This is the face of a bedside air pump, carrying display, keys and switch. Datum: the middle of the seam; x right, y up, z to the user.

- Rear half: 115 x 135 mm, 20 mm corners, with a lip 2 mm high and 1.1 mm thick. Its screws, 2.9 mm, stand 7.1 mm out of wells that end at (±42, ±54), z = 22.
- Board: front face z = 24.6, with 2.9 x 9.5 mm screws from behind at (±39.5, -25) and (±39.5, 41.5).
- Lens 95 x 107 x 1 mm on 0.25 mm film, flush at z = 36.
- Figures behind openings of 14 x 20 mm at (±6.7, 34.5) and (±26.5, 14); the film reaches 1 mm into these from their edges.
- Lamps at y = 34.5, x = -29, -24, 22, 26.5, 31; also (±35.5, 14) and (7, 18). No light may stray between them.
- Lit touch keys with 10 mm springs, 9 mm long as fitted: x = -27, 0, 27; y = -13, -36.
- Snap-in switch on top, z = 15: cut-out 13.5 x 8.5 mm, panel 0.8 to 2 mm.
- In the seam, half in each shell: 8 mm hexagonal air port, left, y = -41; 5 mm studs, both sides, y = 38.
- Feet, 8 mm, stuck on the underside at x = ±33.5: two on this shell at z = 25, two on the rear half at z = -12.5.
- 20,000 a year.

A lens that lies flush needs a recess, so the face is sunk by 1.25 mm, with 0.3 mm of play round the lens. That leaves 1.15 mm of wall behind it, enough for a face that the lens backs up. The rest of the ABS shell is 2.4 mm thick, injection moulded with 1 degree of draft; round the seam, a step 2.2 mm high takes the rear half's lip and leaves 1.1 mm of wall.

The two middle figures are so close that their openings run together into one of 27.4 x 20 mm. The keys get 7 mm holes; their 10 mm springs bear on the rim round them and the light comes through.

Each lamp has its own hole in a well that reaches down to 0.2 mm from the board, so its light stays apart from the next. The hole narrows from 2.8 to 2.5 mm. The wells at (±35.5, 14) reach in to x = ±33.1, and would fill 0.4 mm of the outer figures' 14 mm openings, which run out to x = ±33.5. So the openings are cut after the wells and trim them there, which leaves 0.7 mm of wall beside the lamp's hole. Behind the face the wells keep their full width; the film covers that edge as far as x = ±32.5, and so they hide nothing of the figures.

Four posts carry the board, with 9 mm pilots for the 7.9 mm of screw that passes it. Four more meet the rear half's wells. The top wall is too thick for the switch's snaps, so a recess thins it to 1.8 mm there.

CAD program (FreeCAD, mm):

```python
"""Front shell."""

import FreeCAD as App
import Part
from FreeCAD import Vector
import math

DRAFT = 0.7
CASE_W = 115
CASE_H = 135
CASE_R = 20
CASE_FRONT = 36
FRONT_EDGE = 7
CASE_WALL, CASE_DRAFT, LIP_H, LIP_PLAY = 2.4, 1, 2, 0.15
LENS_W, LENS_H, LENS_R, LENS_T, LENS_PLAY = 95, 107, 11, 1, 0.3
FIGURES, FIGURE_W, FIGURE_H = [(-6.7, 34.5), (6.7, 34.5), (-26.5, 14), (26.5, 14)], 14, 20  # the minutes, and the levels for opening and closing
SIGN_ROWS = [((-29, -24), 34.5), ((22, 26.5, 31), 34.5), ((-35.5,), 14), ((35.5,), 14), ((7,), 18)]  # lamps: two modes, three bars of charge, opening, closing, mirror
SIGNS = [(x, y) for row, y in SIGN_ROWS for x in row]
SIGN_D, KEY_LAMP_D = 2.5, 7  # their holes in the shell, behind the lens
LIGHT_WELL, LIGHT_MOUTH, LIGHT_GAP = 4.6, 2.8, 0.2  # a well stands over each lamp, down to the board
FILM_T = 0.25
KEYS = [(x, y) for y in (-13, -36) for x in (-27, 0, 27)]
BOARD_T = 1.6
BOARD_Z = 23
BOARD_SCREWS = [(x, y) for x in (-39.5, 39.5) for y in (-25, 41.5)]
CASE_SCREWS = [(x, y) for x in (-42, 42) for y in (-54, 54)]
WELL_TOP = 22
BOSS_D = 6
PILOT_D = 2.3
NEST = 0.15
VALVE_Y = {"Inlet": -32.5, "Outlet": -49.5}
SOCKET_Y = sum(VALVE_Y.values()) / 2
SOCKET_AF = 8
SWITCH_Z, SWITCH_WALL = 15, 1.8  # on top and over the feet, so that the push goes into the table
STUD_Y = 38
STUD_D = 5
SW_L = 15  # rim length, in front of the panel
SW_W = 10.5  # rim width
SW_CUT_L = 13.5  # cut-out length
SW_CUT_W = 8.5  # cut-out width
ROOF = CASE_FRONT - CASE_WALL
LENS_SEAT = CASE_FRONT - LENS_T - FILM_T
SIDE = CASE_W / 2


def rounded_rectangle(width, height, radius, center=Vector(0, 0, 0)):
    """A wire parallel to XY, with rounded corners."""
    x, y = width / 2 - radius, height / 2 - radius
    arcs = [
        Part.makeCircle(radius, center + Vector(sx * x, sy * y, 0), Vector(0, 0, 1), start, start + 90)
        for sx, sy, start in ((1, 1, 0), (-1, 1, 90), (-1, -1, 180), (1, -1, 270))
    ]
    edges = []
    for i, arc in enumerate(arcs):
        following = arcs[(i + 1) % 4]
        edges += [arc, Part.LineSegment(arc.Vertexes[-1].Point, following.Vertexes[0].Point).toShape()]
    return Part.Wire(edges)


def tapered_block(width, height, radius, depth, taper, center=Vector(0, 0, 0)):
    """A rounded block toward +z that narrows by the taper."""
    inset = depth * math.tan(math.radians(taper))
    bottom = rounded_rectangle(width, height, radius, center)
    top = rounded_rectangle(width - 2 * inset, height - 2 * inset, radius - inset, center + Vector(0, 0, depth))
    return Part.makeLoft([bottom, top], True, True)


def cup(inset, depth, edge):
    """A shell's outside or room, from the seam toward +z."""
    body = tapered_block(CASE_W - 2 * inset, CASE_H - 2 * inset, CASE_R - inset, depth - inset, CASE_DRAFT)
    rim = [e for e in body.Edges if e.CenterOfMass.z > depth - inset - 0.01]
    return body.makeFillet(edge - inset, rim)


def seam_holes():
    """The holes that the shells form between them."""
    reach = CASE_WALL + 1
    holes = [
        Part.makeCylinder(STUD_D / 2 + NEST, 2 * reach, Vector(way * SIDE - reach, STUD_Y, 0), Vector(1, 0, 0))
        for way in (-1, 1)
    ]
    radius = (SOCKET_AF / 2 + NEST) / math.cos(math.radians(30))
    corners = [
        Vector(-SIDE - reach, SOCKET_Y + radius * math.cos(math.radians(a)), radius * math.sin(math.radians(a)))
        for a in range(0, 360, 60)
    ]
    socket = Part.Face(Part.makePolygon(corners + corners[:1]))
    holes.append(socket.extrude(Vector(2 * reach, 0, 0)))
    return holes


SWITCH_SEAT = App.Placement(
    Vector(0, CASE_H / 2 - SWITCH_Z * math.tan(math.radians(CASE_DRAFT)) - CASE_WALL + SWITCH_WALL, SWITCH_Z),
    App.Rotation(Vector(1, 0, 0), -90),
)


def switch_room():
    """The power switch's cut-out, in a recess that thins the wall for its snaps."""
    cut_out = Part.makeBox(SW_CUT_L, SW_CUT_W, 2 * CASE_WALL, Vector(-SW_CUT_L / 2, -SW_CUT_W / 2, -CASE_WALL))
    recess = Part.Face(rounded_rectangle(SW_L + 1, SW_W + 1, 1.5)).extrude(Vector(0, 0, CASE_R))
    return cut_out.fuse(recess).transformed(SWITCH_SEAT.toMatrix())


def post(base, top, pilot, boss=BOSS_D, bore=PILOT_D):
    """A screw boss between two heights, with a pilot hole from its top that deep."""
    way, slope = (1 if top > base else -1), math.tan(math.radians(0.5))
    corners = [(0, base), (boss / 2 + slope * abs(top - base), base), (boss / 2, top), (bore / 2 + 0.4, top), (bore / 2, top - way * 0.5), (bore / 2 - slope * pilot, top - way * pilot), (0, top - way * pilot)]
    profile = Part.makePolygon([Vector(r, 0, z) for r, z in corners + corners[:1]])
    return Part.Face(profile).revolve(Vector(0, 0, 0), Vector(0, 0, 1), 360)


mouth = BOARD_Z + BOARD_T + LIGHT_GAP

shell = cup(0, CASE_FRONT, FRONT_EDGE).cut(cup(CASE_WALL, CASE_FRONT, FRONT_EDGE))
shell = shell.cut(tapered_block(
    CASE_W - CASE_WALL + LIP_PLAY,
    CASE_H - CASE_WALL + LIP_PLAY,
    CASE_R - (CASE_WALL - LIP_PLAY) / 2,
    LIP_H + 0.2,
    CASE_DRAFT,
))
lens = rounded_rectangle(LENS_W + 2 * LENS_PLAY, LENS_H + 2 * LENS_PLAY, LENS_R + LENS_PLAY, Vector(0, 0, LENS_SEAT))
shell = shell.cut(Part.Face(lens).extrude(Vector(0, 0, CASE_FRONT - LENS_SEAT)))

wells = [
    tapered_block(row[-1] - row[0] + LIGHT_WELL, LIGHT_WELL, 2, LENS_SEAT - mouth, -DRAFT, Vector((row[0] + row[-1]) / 2, y, mouth))
    for row, y in SIGN_ROWS
]
shell = shell.multiFuse(wells).removeSplitter()

# after the wells, two of which reach into the outer figures' openings
for x, y in FIGURES:
    shell = shell.cut(Part.makeBox(FIGURE_W, FIGURE_H, CASE_WALL, Vector(x - FIGURE_W / 2, y - FIGURE_H / 2, ROOF)))
for x, y in KEYS:
    shell = shell.cut(Part.makeCylinder(KEY_LAMP_D / 2, CASE_WALL, Vector(x, y, ROOF)))
for x, y in SIGNS:
    shell = shell.cut(Part.makeCone(LIGHT_MOUTH / 2, SIGN_D / 2, LENS_SEAT - mouth, Vector(x, y, mouth)))

case_post = post(ROOF + 0.5, WELL_TOP, ROOF - WELL_TOP)
board_post = post(ROOF + 0.5, BOARD_Z + BOARD_T, ROOF - BOARD_Z - BOARD_T)
posts = [case_post.translated(Vector(x, y, 0)) for x, y in CASE_SCREWS]
posts += [board_post.translated(Vector(x, y, 0)) for x, y in BOARD_SCREWS]
shell = shell.multiFuse(posts)

for room in seam_holes() + [switch_room()]:
    shell = shell.cut(room)

result = shell.removeSplitter()
Part.show(result)
```
